A robot's air hose (8 mm) and tool cable (6 mm) come along the floor to a fence post, climb it, and then hang in a free loop to the arm. On the climb they need protection from feet and trolleys.

- Post: 50 mm square, with M6 rivet nuts in its inner face at 200 and 800 above the floor. Its foot plate, 110 mm square and 8 thick, lies on the floor and stands out 30 on each side.
- Hose and cable arrive flat on the floor and leave upward at about 870.
- Nothing may chafe them where they leave at the top.
- Side kick: 500 N anywhere between the fixings.
- More lines may be added later.
- The post's two neighbouring sides carry mesh, and all work is done from inside the fence.
- One per machine, 12 a year.

A closed tube guards the lines on every side and is nearly finished when bought. I take 60 x 40 x 2 mm in S235, sawn to 850 mm, with its 60 side against the post. It starts 20 mm above the floor, which leaves 12 above the post's foot plate, so hose and cable slip in underneath, and ends at 870, where a bought plastic collar covers the edge.

The inside is 56 x 36 mm. A screw head takes 6 of the 36, so two thin lines pass easily and several more can follow.

Each fixing has a 6.6 mm hole in the wall at the post and a 13 mm hole opposite, through which the M6 screw and its key reach in. The screws are tightened before the lines are drawn through.

A 500 N kick halfway between the fixings gives 500 x 600/4 = 75 N m. Across its 60 mm depth the tube has 6100 mm³, so 12 MPa. It is powder-coated after drilling, which also covers the holes' edges.

CAD program (CadQuery, mm):

```python
"""Supply duct."""

import cadquery as cq

GRID = 40
DUCT = (60, 80)
DUCT_WALL = 2
DRIVER_HOLE = 13
SUPPLY_DUCT_Z = (20, 870)
SUPPLY_DUCT_SCREWS = (200, 800)
CLEAR = {3: 3.4, 4: 4.5, 5: 5.5, 6: 6.6, 8: 9, 10: 11, 12: 13.5}


def box_tube(w, h, wall, r, z0, z1):
    plan = cq.Workplane("XY", origin=(0, 0, z0))
    outside = plan.rect(w, h).extrude(z1 - z0).edges("|Z").fillet(r)
    inside = plan.rect(w - 2 * wall, h - 2 * wall).extrude(z1 - z0).edges("|Z").fillet(r - wall)
    return outside.cut(inside)


duct = box_tube(GRID, DUCT[0], DUCT_WALL, 4, *SUPPLY_DUCT_Z)
for side, d in ((1, CLEAR[6]), (-1, DRIVER_HOLE)):
    duct = duct.cut(
        cq.Workplane("YZ", origin=(side * GRID / 2, 0, 0))
        .pushPoints([(0, z) for z in SUPPLY_DUCT_SCREWS])
        .circle(d / 2)
        .extrude(-side * DUCT_WALL)
    )

result = duct
```
